Sound reaches a robot's microphones through its chin, and must not leak into the housing on the way, where a fan runs. Design the seal between chin and microphone board.

The chin's inner face and the board are parallel, 2.9 to 3 mm apart. The chin has five sound holes of 1.7 mm in a row, 5.6 mm apart. Beyond each end of the row a rib stands on its inner face, with 31.6 mm between the two. The board is 52 × 12 mm. Its four ports, 0.5 mm wide, lie opposite all the holes but the middle one, 7.7 mm above the board's lower edge. The board slides into plain guides and can be up to half a millimetre out of place. It can't take a hard push. Indoors, dry; 1,000 a year.

Soft closed-cell EPDM foam, 4 mm thick, closes to about 3 mm. Open cells would let the fan's noise through. A squeeze of a quarter seals both faces and pushes the board only lightly against its guides: a grade that takes at most 35 kPa for it presses with about 7 N on its 204 mm².

The sheet has an acrylic adhesive backing on the board's side. Loose foam would be dragged out of place as the board slides in. The chin's side stays bare, so that it can slide. The holes are cut through foam and backing together, which keeps the adhesive off the ports.

Each sound path gets a 3 mm hole. Against the chin's 1.7 mm that leaves 0.65 mm all round, more than the board's half millimetre of error. Foam stuck on half a millimetre off as well covers at most 0.35 mm of a sound hole's edge, and the hole stays mostly open. Between neighbouring holes 2.6 mm of foam stays, which keeps the microphones apart. I cut the fifth hole too, so the pattern matches the chin.

The outline is 30 × 8 mm with 1 mm corners. It leaves at least 2.3 mm outside the holes and, centred on the ports, stays within the board's 12 mm. Its ends stop 0.8 mm short of the chin's ribs. If the board and the foam are both half a millimetre off the same way, one end meets a rib by 0.2 mm, and the soft foam gives that much. Holes this small and close are awkward for a steel-rule die, so the piece is laser-cut from sheet.

The model, in CadQuery:

```python
"""Microphone gasket. The origin is at the middle hole, 7.7 mm above the board's lower edge; z runs from the chin to the board."""

import cadquery as cq

SOUND_HOLES = 5
SOUND_PITCH = 5.6
MIC_FOAM = 4
MIC_FOAM_L = 30
MIC_FOAM_H = 8
MIC_FOAM_HOLE = 3
SOUND_AT = [(k - (SOUND_HOLES - 1) / 2) * SOUND_PITCH for k in range(SOUND_HOLES)]

result = (
    cq.Workplane("XY")
    .rect(MIC_FOAM_L, MIC_FOAM_H)
    .extrude(MIC_FOAM)  # the end face at z = MIC_FOAM is self-adhesive and sticks to the board
    .edges("|Z")
    .fillet(1)
    .faces(">Z")
    .workplane(origin=(0, 0, MIC_FOAM))
    .pushPoints([(x, 0) for x in SOUND_AT])
    .hole(MIC_FOAM_HOLE)
)
```
